The crankshaft of a 1,180 kN bolt press turns at 120 rpm in two plain bearings, each of which takes half the blow, 590 kN, and keeps the crank in place endways. Measured outward from the crank's middle, a web 330 mm across ends at 280 mm with an 8 mm fillet to a journal of 239.9 mm, and the housing, 280 mm in bore, runs from 300 to 540 mm; the shaft's ends beyond the journals are at most 200 mm across, and the crank is lowered into open seats with its bearings on. Oil comes from above at 420 mm through a 10 mm hole and must also reach a drilling in one of the turning journals there, while a 12 mm pin at 480 mm reaches 8 mm down into the bearing from the cap; 40 are needed a year.

Shock load at a modest sliding speed (π x 0.24 m x 2 turns/s = 1.5 m/s) suits oiled tin bronze, CuSn12. The shaft's ends are thinner than the journal, so the bush can be an unsplit ring, turned from cast tube.

The bore is 240 mm, which gives 0.1 mm of play, and the wall is 20 mm. Without the groove and the chamfered mouths, 232 mm of length carries: 590,000 N / (240 x 232 mm) = 10.6 N/mm².

A flange 330 mm across fills the space between housing and web except for 0.2 mm, and takes the end thrust. Both mouths have 8 mm chamfers; at the web a sharp edge would ride on the crank's fillet.

A groove 12 mm wide and 2.5 mm deep runs right round the bore under the oil hole, so the journal's drilling is fed at every angle. The pin's hole is blind, 9 mm deep, and stops the bush from turning.

CAD program (OpenSCAD, mm):

```openscad
// Main bush.

$fn = 192;

FLOAT = 0.2;  // end play
BED_IN = 300;
BED_OUT = 540;
JOURNAL = 240;
LINING = 20;
OIL_GROOVE = [12, 2.5];  // width, depth

CHEEK_Y = BED_IN - LINING;
CRANK_FILLET = 8;
MAIN_SEAT = JOURNAL + 2 * LINING;
DOWEL_Y = 60;
MAIN_Y = (BED_IN + BED_OUT) / 2;
DOWEL = 12;
OIL_WAY = 10;

FLANGE = MAIN_SEAT + 50;
EDGE = 2;  // chamfer of the outer corners


// Flanged sleeve along Y, with every outer corner and both mouths chamfered.
module sleeve() {
    start = CHEEK_Y + FLOAT;
    bore_r = JOURNAL / 2;
    flange_r = FLANGE / 2;
    seat_r = MAIN_SEAT / 2;

    rotate([-90, 0, 0])
        rotate_extrude()
            polygon([
                [bore_r, start + CRANK_FILLET],
                [bore_r + CRANK_FILLET, start],
                [flange_r - EDGE, start],
                [flange_r, start + EDGE],
                [flange_r, BED_IN - EDGE],
                [flange_r - EDGE, BED_IN],
                [seat_r, BED_IN],
                [seat_r, BED_OUT - EDGE],
                [seat_r - EDGE, BED_OUT],
                [bore_r + CRANK_FILLET, BED_OUT],
                [bore_r, BED_OUT - CRANK_FILLET]
            ]);
}

// Round the bore of a bush.
module oil_groove(along, hole) {
    translate([0, along, 0])
        rotate([-90, 0, 0])
            cylinder(h = OIL_GROOVE[0], d = hole + 2 * OIL_GROOVE[1], center = true);
}

// Upright hole at y, from z = a to z = b.
module bore(a, b, d, y) {
    translate([0, y, a])
        cylinder(h = b - a, d = d);
}

difference() {
    sleeve();
    oil_groove(MAIN_Y, JOURNAL);
    bore(0, MAIN_SEAT, OIL_WAY, MAIN_Y);
    bore(MAIN_SEAT / 2 - 9, MAIN_SEAT, DOWEL, MAIN_Y + DOWEL_Y);
}
```
